- Closes the mouth of a motor's stator slot once the coil is in, so that no wire can reach the rotor or touch bare steel.
- Slot: 5.8 mm wide at 29 mm radius, 10.2 mm wide at 41 mm radius, corners of 1.5 mm.
- Liner: 0.25 mm thick all round the slot. It is 68 mm long and stands 3 mm out of the core at each end.
- Mouth: 2.2 mm wide, through liner and steel, on the rotor side.
- Coil: 160 wires of 0.53 mm share the slot with this part, at 230 V a phase.
- The rotor turns 0.3 mm from the stator bore, so nothing may stand out of the mouth.
- Coil and wedge are pulled in together from one end, then varnished.
- There are 18 slots in a motor and 20,000 motors a year: 360,000 pieces.

A 0.53 mm wire slips easily through a 2.2 mm mouth, so the mouth needs a cover that also insulates. The coil needs the rest of the slot, so the cover should be thin. I use 0.25 mm polyester film, die cut and folded into a channel.

The floor of the channel lies on the liner and bridges the mouth. Its two legs lean out with the slot's sides and reach 33.5 mm radius. That makes the channel 4.25 mm high, and film overlaps film on both sides of the mouth, so a wire cannot work round the edge to the steel. The outer corners are rounded to 1.25 mm to follow the inside of the liner.

The wedge is 68 mm long, as the liner is. It covers the edges of the core at both ends, where the wires bend out of the slot.

The model, in build123d:

```python
"""Slot wedge."""

from build123d import *

CORE_LEN = 62
SLOT_IN = 29
SLOT_OUT = 41
SLOT_WIDTHS = (5.8, 10.2)
SLOT_R = 1.5
LINER_T, LINER_CUFF, WEDGE_DEPTH = 0.25, 3, 4.5
CUT = Mode.SUBTRACT


def slot(inset):
    """The section of a stator slot that lies along +y."""
    inner, outer = SLOT_WIDTHS
    with BuildSketch() as section:
        Polygon((-inner / 2, SLOT_IN), (inner / 2, SLOT_IN), (outer / 2, SLOT_OUT), (-outer / 2, SLOT_OUT), align=None)
        fillet(section.vertices(), SLOT_R)
        if inset:
            offset(amount=-inset)
    return section.sketch


LINER_LEN = CORE_LEN + 2 * LINER_CUFF


def wedge_section():
    """It lies inside the liner, and shuts the mouth of the slot."""
    with BuildSketch() as section:
        add(slot(LINER_T))
        add(slot(2 * LINER_T), mode=CUT)
        with Locations((0, SLOT_IN)):
            Rectangle(SLOT_WIDTHS[1], 2 * WEDGE_DEPTH, mode=Mode.INTERSECT)
    return section.sketch


with BuildPart() as wedge:
    extrude(wedge_section(), LINER_LEN, dir=(0, 0, 1))

result = wedge.part
```
